Turning this small shaft by 20° releases a circuit breaker's closing latch. It runs in 10 mm holes in two 4 mm plates, whose inner faces stand 40 mm either side of the middle, and is held by clips outside them. From the middle, positive to the right, with angles counted from the rear upward: the latch's 4 mm thick tail rests on the shaft at +35 mm with 70 N, and its pivot lies at 244°. A release lever is pinned at +26.5 with a 3 mm pin at 135°. A loose crank with a 10.05 mm bore needs a clip at its left face, +12.3. A return spring pulls on a 3 mm pin at -74, at 0°. Positive rotation releases. 4,000 a year, greased for life.

A shaft with half its section cut away holds the tail on its round, and only has to slide under it: at a friction of 0.15, 70 N resists with 70 x 0.15 x 5 = 53 N mm under the tail. The plates' holes carry the same 70 N at the same radius and add as much again, so turning the shaft takes 105 N mm, besides the pull of the return spring.

The notch is cut to the axis and is 6 mm wide, 1 mm more than the tail on each side. It faces 224°, so a turn of 20° brings it to 244°, where the tail can drop through.

The rest is a plain 9.95 mm shaft, 129 mm long. It runs past the left plate to carry the return pin outside. Clip grooves lie at ±44.2 mm and at +11.2 for the crank, and two 3 mm cross holes take the pins.

C45 is turned, notched and cross drilled. The notch is then induction hardened, because its edge carries the latch, and the shaft is ground.

The model, in CadQuery:

```python
"""Closing shaft."""

from math import atan2, degrees
import cadquery as cq

PLAY = 0.2  # end play of what turns or slides
BUTTON_X = 26.5
PLATE_IN = 40
PLATE_T = 4
PLATE_OUT = PLATE_IN + PLATE_T
LEVER_AXLE = (24, 190)
CLOSE_SHAFT = (60, 264)
RELEASE_TURN = 20
BELL_X = (BUTTON_X - 14.2, BUTTON_X - 4.2, BUTTON_X + 3)
RETURN_X = (-77, -74)


def heading(a, b):
    return degrees(atan2(b[1] - a[1], b[0] - a[0]))


CLIPS = {10: (8, 16, 1)}  # DIN 6799 by shaft: groove, outside, thickness

AXLE_CLIP, CLOSING_LATCH_X, BELL_CLIP = PLATE_OUT + PLAY, 33, BELL_X[0] - 1.1
NOTCH_W = 6
CLOSING_NOTCH = (CLOSING_LATCH_X + 2, heading(CLOSE_SHAFT, LEVER_AXLE) - RELEASE_TURN)


def make_half_shaft(notch_at, notch_faces, *pins, clips=()):
    """Its notch lets a latch's tail pass once it has turned."""
    start, end = RETURN_X[0] - 5, 47
    shaft = (
        cq.Workplane("XY", origin=(0, 0, start))
        .circle(9.95 / 2)
        .extrude(end - start)
        .faces("<Z or >Z")
        .edges()
        .chamfer(0.4)
    )

    groove, _, thickness = CLIPS[10]
    for z in (-AXLE_CLIP, AXLE_CLIP, *clips):
        ring = (
            cq.Workplane("XY", origin=(0, 0, z))
            .circle(10)
            .circle(groove / 2)
            .extrude((thickness + 0.05) * (1 if z > 0 else -1))
        )
        shaft = shaft.cut(ring)

    notch = (
        cq.Workplane("XY")
        .box(6, 12, NOTCH_W, centered=(False, True, True))
        .rotate((0, 0, 0), (0, 0, 1), notch_faces)
        .translate((0, 0, notch_at))
    )
    shaft = shaft.cut(notch)

    for z, way in pins:
        pin = (
            cq.Workplane("YZ")
            .circle(1.5)
            .extrude(6, both=True)
            .rotate((0, 0, 0), (0, 0, 1), way)
            .translate((0, 0, z))
        )
        shaft = shaft.cut(pin)
    return shaft


result = make_half_shaft(*CLOSING_NOTCH, (RETURN_X[1], 0), (BUTTON_X, 135), clips=[BELL_CLIP])
```
